This jaw slides on two hardened rails, 146 mm wide overall with a 54 mm gap, and is pulled forward and down by a hook. Datum: front face and rail tops.

- Hook: 42 wide, 31 high, from 10 to 73 behind the face. Under its nose, the neck's front stands 30 behind the face at height 3. Below that it flares forward in a 19 mm radius, which meets the nut's top 12 behind the face.
- A 19 mm half-ball between hook and jaw, centred 20 behind the face at height 16, pushes at 45 degrees with 57 kN.
- An M12 × 50 set screw from the rear meets the hook's back at height 12, to draw the jaw open.
- Front or rear plate: two M10 screws, 98 apart, height 24, reaching 18 in.
- The nut's top runs 11 below the rails. When open, a round-topped boss reaches 5.5 below them, under the jaw's rear 33 mm.

The other jaw is 42 high. Work may be half a degree out of parallel. 3,000 a year.

The hook needs a deep undercut pocket, which a core forms far more cheaply than a cutter. I sand cast the jaw in ductile iron GJS-600, then mill and grind it. The ball presses 57 kN over the cup's 260 mm², about 220 N/mm², too much to trust to grey iron in a thin lip.

The jaw is 126 mm long and 42 high. The cavity is 47 wide and 34 high, clearing the hook all round, and its lip reaches under the nose. The cup is 19.05 mm, square to the push, with a small grease well.

A tongue 52.8 wide and 8 deep drops between the rails. Its 1.2 mm of play over 126 mm gives the half degree of swing. Round reliefs beside it keep its corners clear of the rails. An arch under the rear clears the boss, and two pockets from below take out weight. The plate holes are tapped in both faces.

The part in build123d (millimetres):

```python
"""Movable jaw. X runs forward from the rear face, so the front face is at x = JAW_L; z = 0 is the rail tops."""

from math import radians, sqrt, tan
from build123d import *

WIDTH = 146
RAIL_H = 76
GAP = 54
AXIS_H = 41
DRAFT = 2
CAST_R = 3
PLATE_PITCH = 98
PLATE_HOLE_H = 24
JAW_L = 126
JAW_H = 42
EDGE = 0.5
TONGUE_H = 8
RELIEF_D = 3.969
ARCH_R = 34
TONGUE_W = GAP - 1.2  # the jaw swings half a degree to suit the work
ADJUSTER_D = 12
ADJUSTER_H = 12
CAVITY_W, CAVITY_H, CAVITY_R, REAR_WALL, RAMP_LIP_X, LIP_ANGLE = 47, 34, 4, 24, 96, 40  # narrower than the tongue, whose flanks run through
POCKET_L, POCKET_W, POCKET_Y = 62, 21, 52.5
SOCKET_D = 19.05
SEGMENT_X = 106
SEGMENT_H = 16
WEDGE_GAP = 2
WELL_D = 4
WELL_DEPTH = 1
TAP_HOLES = {4: (3.3, 8, 11), 6: (5, 14.5, 18), 10: (8.5, 20.5, 25), 12: (10.2, 16, 19)}  # core, thread depth, drilled depth
RAMP_X = SEGMENT_X - SEGMENT_H + WEDGE_GAP * sqrt(2)  # where the ramp's plane meets the sliding face
SEAT = Location((SEGMENT_X, 0, SEGMENT_H), (0, 135, 0))  # square to the wedge
UP = (Align.CENTER, Align.CENTER, Align.MIN)


def level(shape, z):
    return shape.edges().filter_by(lambda e: abs(e.bounding_box().min.Z - z) + abs(e.bounding_box().max.Z - z) < 0.01)


def slope(angle):
    return tan(radians(angle))


def turned(outline, axis=Axis.Z):
    """A solid of revolution from (radius, place along the axis) corners."""
    with BuildPart() as solid:
        with BuildSketch(Plane.XZ):
            Polygon(*[p if axis == Axis.Z else p[::-1] for p in outline], align=None)
        revolve(axis=axis)
    return solid.part


def drafted(plan, height, radius=0, angle=DRAFT):
    """A cast pad that narrows upward, with a rounded top edge."""
    pads = []
    for face in plan.faces():
        with BuildPart() as pad:
            extrude(face, height, dir=(0, 0, 1))
            draft(pad.faces().filter_by(Axis.Z, reverse=True), Plane.XY, angle)
            if radius:
                fillet(level(pad, height), radius)
        pads.append(pad.part)
    return Part() + pads


def tapped(d):
    """The room of a blind tapped hole that runs down from its mouth."""
    core, thread, depth = TAP_HOLES[d]
    return turned([(0, 0), (d / 2, 0), (d / 2, -thread), (core / 2, -thread), (core / 2, -depth), (0, -depth - core / 2 * slope(20))])


def plate_holes(length):
    """The places of the plate screws in both faces of a jaw."""
    return [Location((x, side * PLATE_PITCH / 2, PLATE_HOLE_H), (0, turn, 0)) for x, turn in ((0, -90), (length, 90)) for side in (-1, 1)]


def under_lip(z):
    """The point at that height on the chamfer under the jaw's lip."""
    return RAMP_LIP_X + (RAMP_LIP_X - RAMP_X - z) / slope(LIP_ANGLE), z


def jaw_cavity(stock=0):
    """The room for the hook, with the 45 degree ramp and the segment's cup at its front; stock lies in the cup."""
    below = -2 * TONGUE_H
    with BuildPart() as cavity:
        with BuildSketch(Plane.XZ) as side:  # the lip's chamfer clears the hook's throat
            Polygon((REAR_WALL, below), under_lip(below), (RAMP_LIP_X, RAMP_LIP_X - RAMP_X), (CAVITY_H + RAMP_X, CAVITY_H), (REAR_WALL, CAVITY_H), align=None)
            fillet(side.vertices().filter_by(lambda v: v.Y > below + 1), CAVITY_R + 1)
        extrude(amount=CAVITY_W / 2, both=True)
        fillet(cavity.edges().filter_by(Axis.Y, reverse=True).filter_by(lambda e: e.center().Z > below + 1), CAVITY_R)
        with Locations(SEAT):
            Sphere(SOCKET_D / 2 - stock)
            Cylinder(WELL_D / 2, SOCKET_D / 2 + WELL_DEPTH, align=UP)  # grease well
    return cavity.part


def jaw_pockets():
    with BuildSketch() as plan:
        with Locations((JAW_L / 2, -POCKET_Y), (JAW_L / 2, POCKET_Y)):
            RectangleRounded(POCKET_L, POCKET_W, 7)
    return Pos(Z=-TONGUE_H) * drafted(plan.sketch, CAVITY_H + TONGUE_H, CAST_R)


with BuildPart() as jaw:
    Box(JAW_L, WIDTH, JAW_H, align=(Align.MIN, Align.CENTER, Align.MIN))
    chamfer(level(jaw, JAW_H) + jaw.edges().filter_by(Axis.Z), EDGE)
    Box(JAW_L, TONGUE_W, TONGUE_H, align=(Align.MIN, Align.CENTER, Align.MAX))
    with BuildSketch(Plane.YZ):  # round reliefs beside the tongue
        with GridLocations(TONGUE_W + RELIEF_D, 0, 2, 1):
            Circle(RELIEF_D / 2)
    extrude(amount=JAW_L, mode=Mode.SUBTRACT)
    add([jaw_cavity(), jaw_pockets()], mode=Mode.SUBTRACT)
    # Arch that clears the boss, and the adjusting screw's hole
    with BuildSketch(Plane.YZ):
        with Locations((0, AXIS_H - RAIL_H)):
            Circle(ARCH_R)
        with Locations((0, ADJUSTER_H)):
            Circle(ADJUSTER_D / 2)
    extrude(amount=REAR_WALL + 1, mode=Mode.SUBTRACT)
    with Locations(*plate_holes(JAW_L)):
        add(tapped(10), mode=Mode.SUBTRACT)

result = jaw.part
```
